- Fixes the first joint of a robot arm to the top of its column.
- Datum: joint axis, z = 0 on the column's arm plate.
- Arm plate: 12 mm steel with a 70 mm hole, four M8 threads at (±30, ±58) and a 6 mm dowel at (62, 0).
- Joint output: a flat face at z = 12.5 with a 52 mm boss that stands 2.5 mm out of the joint's turning body, six M6 threads on a 40 mm circle, the first 30° from X, and one 4 mm dowel at (20, 0). Its M6 screws are set from the plate's side.
- A bundle of lines passes through the centre, in a plastic guard of 14 mm with a 0.8 mm thick collar of 16 mm next to the joint. The collar is held between joint and flange.
- Load: 140 N down, 130 N m of tilt in any direction, 110 N m of torque about the axis.
- Dry, under a cover. 300 a year.

Every feature but the holes is round and shares one axis, so I turn the flange from 6061-T6. The pilot for the joint and the rim are cut in one chucking, which keeps them true to each other.

The disc is 150 mm across and 14 mm thick, so it covers the M8 pattern on its 131 mm circle. If the tilt acts across the short side, each bolt carries 130 / (2 × 0.06) = 1080 N, little for an M8.

On the joint's side a recess of 52.04 mm, 1.5 mm deep, centres the boss. A 7 mm web takes the six M6 screws. Behind it a 56 mm bore clears the screw heads, which span 50 mm, and they stay below the end of the spigot.

That spigot, 69.6 mm across and 3 mm high, drops into the plate's hole as a guide. The dowel sets the angle. A stepped hole in the web shuts in the guard's collar.

CAD program (CadQuery, mm):

```python
"""Foot flange, in the joint's frame: Z runs toward the arm plate, which lies at z = 57.5; the joint's output face lies at z = 45."""

import cadquery as cq

TUBE_D, BOSS_D, OUT_CIRCLE, OUT_SCREW, DOWEL, WEB = 12, 52, 40, 6, 4, 7
OUTPUT = 45
OUT_SCREWS = 6
PILOT = 1.5
SLIP = 0.04
GUARD_COLLAR, GUARD_COLLAR_H = 1.2, 1
FOOT_FLANGE_D, FOOT_FLANGE_T, FOOT_SPIGOT_D, FOOT_BOLTS = 150, 14, 70, (30, 58)
FOOT_DOWEL = (62, 0)
FOOT_BORE_D, FOOT_SPIGOT_H = 56, 3
CLEAR = {6: 6.6, 8: 9}

guard_d = TUBE_D + 2
pilot_d = BOSS_D + SLIP
FOOT_FACE = OUTPUT - PILOT + FOOT_FLANGE_T  # where the foot flange lies on the arm plate

inner = cq.selectors.RadiusNthSelector(0)
outer = cq.selectors.RadiusNthSelector(-1)

# flange and spigot
part = (
    cq.Workplane("XY", origin=(0, 0, OUTPUT - PILOT))
    .circle(FOOT_FLANGE_D / 2)
    .extrude(FOOT_FLANGE_T)
    .edges("%CIRCLE")
    .chamfer(0.5)
    .faces(">Z")
    .workplane()
    .circle((FOOT_SPIGOT_D - 0.4) / 2)
    .extrude(FOOT_SPIGOT_H)
)

# bore on the arm's side, down to the web
part = part.faces(">Z").workplane().hole(FOOT_BORE_D, FOOT_FACE + FOOT_SPIGOT_H - OUTPUT - WEB)
part = part.faces(">Z").edges(outer).chamfer(0.8)
part = part.faces(">Z").edges(inner).chamfer(0.5)

# pilot on the joint's boss
part = part.faces("<Z").workplane().hole(pilot_d, PILOT)
part = part.faces("<Z").edges(inner).chamfer(0.4)

# the guard's collar is shut in between the flange and the joint
part = (
    part.faces("<Z")
    .workplane(offset=-PILOT)
    .cboreHole(guard_d, guard_d + 2 * GUARD_COLLAR, GUARD_COLLAR_H)
)

# screws and dowel of the joint's output
part = part.faces("<Z").workplane().polarArray(OUT_CIRCLE / 2, 180 / OUT_SCREWS, 360, OUT_SCREWS).hole(CLEAR[OUT_SCREW])
part = part.faces("<Z").workplane().pushPoints([(OUT_CIRCLE / 2, 0)]).hole(DOWEL + 0.2)

# bolts and dowel of the arm plate
part = part.faces("<Z").workplane().rarray(2 * FOOT_BOLTS[0], 2 * FOOT_BOLTS[1], 2, 2).hole(CLEAR[8])
part = part.faces("<Z").workplane().pushPoints([FOOT_DOWEL]).hole(6.2)

result = part
```
